Where the supply cable of a pool robot passes through the side of the hull, it needs protection from the edge of the hole, and the hole must be nearly shut so that the pump doesn't draw dirty water through it. The hole is 15 mm across in a 3 mm plastic wall, and the cable is 11 mm thick. Just inside, a cable clamp takes all the pull and leaves a pocket 17.4 mm across and 5 mm deep. Outside there are 9.6 mm to the next cover. The cable bends there in every direction as the robot turns, in sun and chlorinated water. It goes in by hand, without tools or glue. One per robot makes 10,000 a year.

EPDM stands chlorine and sun and stays soft enough to push in by hand.

The stem is 14.9 mm across and fits the 3 mm wall. Behind it a barb of 16.4 mm snaps out by 0.7 mm all round and tapers over the last few millimetres as a lead-in; it ends 4 mm behind the wall, inside the clamp's pocket. Outside, a flange of 20 mm, 2.5 mm thick, covers the edge of the hole.

The bore is 11.2 mm, so the cable slides through at assembly but leaves only 0.1 mm all round. It isn't watertight, and needn't be, since the hull is flooded. Toward the outside the bore flares to 13.2 mm, so that the moving cable bends over a soft slope. The barb strips out of a simple two-part mould.

CAD program (build123d, mm):

```python
"""Grommet."""

from build123d import *

WALL = 2.5
STRONG_WALL = 3
CABLE_D = 11
GROMMET_HOLE, GROMMET_D, BARB = 15, 20, 0.7


def barbed_stem(hole, wall):
    """A rubber stem from z = 0 that snaps through a hole in a wall, as (radius, z)."""
    r = hole / 2
    return [(r - 0.05, 0), (r - 0.05, wall), (r + BARB, wall), (r + BARB, wall + 0.6), (r - 1, wall + 4)]


with BuildPart() as grommet:
    with BuildSketch(Plane.XZ):
        stem, bore = barbed_stem(GROMMET_HOLE, STRONG_WALL), CABLE_D / 2 + 0.1
        Polygon((bore, 0), (bore + 1, -WALL), (GROMMET_D / 2 - 0.5, -WALL), (GROMMET_D / 2, 0), *stem, (bore + 0.2, stem[-1][1]), align=None)
    revolve(axis=Axis.Z)

result = grommet.part
```
